An acetal gear in a bed actuator turns on this fixed pin at up to 115 rpm, greased. Counting from the gear's mid-plane, its hub reaches 7.3 mm forward and 6.8 mm back, with a 6.1 mm bore and 0.4 mm chamfers at its ends. An aluminium post behind it, from 7.1 to 22.9 mm, has a 5.97 mm reamed hole. The teeth, 19 mm from the pin's axis, load the gear with 350 N sideways and 130 N away from the worm, and push it forward with 94 N as the rod extends; it must not creep forward into the brake. In front, a turning recess 13 mm across leaves room up to 10.5 mm from the mid-plane. We use 100,000 pins a year.

The pin is held at one end only, so bending decides it. Sideways the teeth bend it at the post with 350 N x 7.1 mm = 2.5 N m. In the other plane 130 N x 7.1 mm and the tilt of 94 N x 19 mm add to 2.7 N m. Together that is 3.7 N m, or about 173 MPa on 6 mm diameter, which drawn C10C should carry.

A 10 x 2 mm head stops the gear creeping forward. Cold heading forms it in one blow with no bar cut away, and the shank is then ground to m6 for its press fit. The 94 N presses the hub on the head's underside with about 3 MPa. The 0.3 mm round under the head clears the hub's chamfer.

The shank is 30 mm long, so with a little end play left at the hub about 15 mm sits in the post. Its point has a 0.6 mm chamfer to start it in the hole. The head ends 9.5 mm from the mid-plane, 1 mm clear of what turns in front.

The part in build123d (millimetres):

```python
"""Wheel pin. Its head takes the worm's side thrust as the rod extends, and keeps the wheel off the brake.

z runs forward from the pin's point, which lies 22.5 behind the gear's mid-plane.
"""

from build123d import *

AXLE_D = 6
AXLE_L = 30
AXLE_HEAD_D = 10
AXLE_HEAD_H = 2
AXLE_ROUND = 0.3
AXLE_POINT = 0.6

r, head = AXLE_D / 2, AXLE_HEAD_D / 2
with BuildPart() as pin:
    with BuildSketch(Plane.XZ) as section:
        Polygon((0, 0), (r - AXLE_POINT, 0), (r, AXLE_POINT), (r, AXLE_L), (head, AXLE_L), (head, AXLE_L + AXLE_HEAD_H), (0, AXLE_L + AXLE_HEAD_H), align=None)
        fillet([v for v in section.vertices() if v.X > 0 and v.Y >= AXLE_L], AXLE_ROUND)
    revolve()

result = pin.part
```
